- Keeps the inner rings of two 6210 ball bearings apart on a pivot pin.
- Datum: the pin's axis and the first bearing's inner face.
- The pin is 50 mm across and is pushed in last, through both bearings and this part.
- The outer rings are held apart by a sleeve 50 mm long, with a bore of 81.5 mm. It does not turn with the pin.
- Inner rings are 50 mm in the bore and about 62 mm over their shoulders; seals lie beyond.
- An M10 screw at 35 N·m clamps the stack, about 17.5 kN.
- The pivot swings slowly, and the space is closed and dry.
- Before the pin arrives, nothing else holds this part in line.
- Quantity: 400 a year.

Length comes first: 50 mm, the same as the outer sleeve, so that clamping both sets of rings does not load the balls sideways.

A plain tube would drop to the bottom of the eye and block the pin. I leave a collar 80.9 mm across and 12 mm wide at mid-length, which rests in the 81.5 sleeve and lets the part sag only 0.3 mm. The bore is 50.2 mm with 1 mm chamfers, so the pin finds its way in. Once the pin is through, the collar runs clear.

Either side of the collar the body is 59 mm across, inside the rings' shoulders and away from the seals. The end faces are the smallest section, 58 to 52.2 mm, about 500 mm²: 17,500 / 500 = 35 MPa. Mild steel is enough. It is turned from tube, faced to length and blackened.

CAD program (CadQuery, mm):

```python
"""Large inner spacer."""

import cadquery as cq

EDGE = 0.5                                  # lead-in on turned pieces
BIG_EYE = dict(shaft=50, width=20, length=110, lip_d=80, collar=58)   # two ball bearings, spacers and a cap in one bore
EYE_LIP = 6
CAP_SPIGOT = 14


def stack_end(eye):
    return eye["length"] - CAP_SPIGOT


def spacer_length(eye):
    return stack_end(eye) - EYE_LIP - 2 * eye["width"]


def inner_spacer(eye):
    """Its collar rests in the outer spacer, and holds it in line for the pin."""
    bore, hub, collar, length = eye["shaft"] / 2 + 0.1, eye["collar"] / 2 + 0.5, eye["lip_d"] / 2 + 0.45, spacer_length(eye)
    a, b = length / 2 - 6, length / 2 + 6
    ring = cq.Workplane("XY").workplane(offset=a).circle(collar).extrude(b - a).edges("%CIRCLE").chamfer(EDGE)
    return (
        cq.Workplane("XY")
        .circle(hub)
        .extrude(length)
        .edges("%CIRCLE")
        .chamfer(EDGE)
        .union(ring)
        .faces(">Z")
        .workplane()
        .hole(2 * bore)
        .faces("<Z or >Z")
        .edges(cq.selectors.RadiusNthSelector(0))
        .chamfer(1)
    )


result = inner_spacer(BIG_EYE)
```
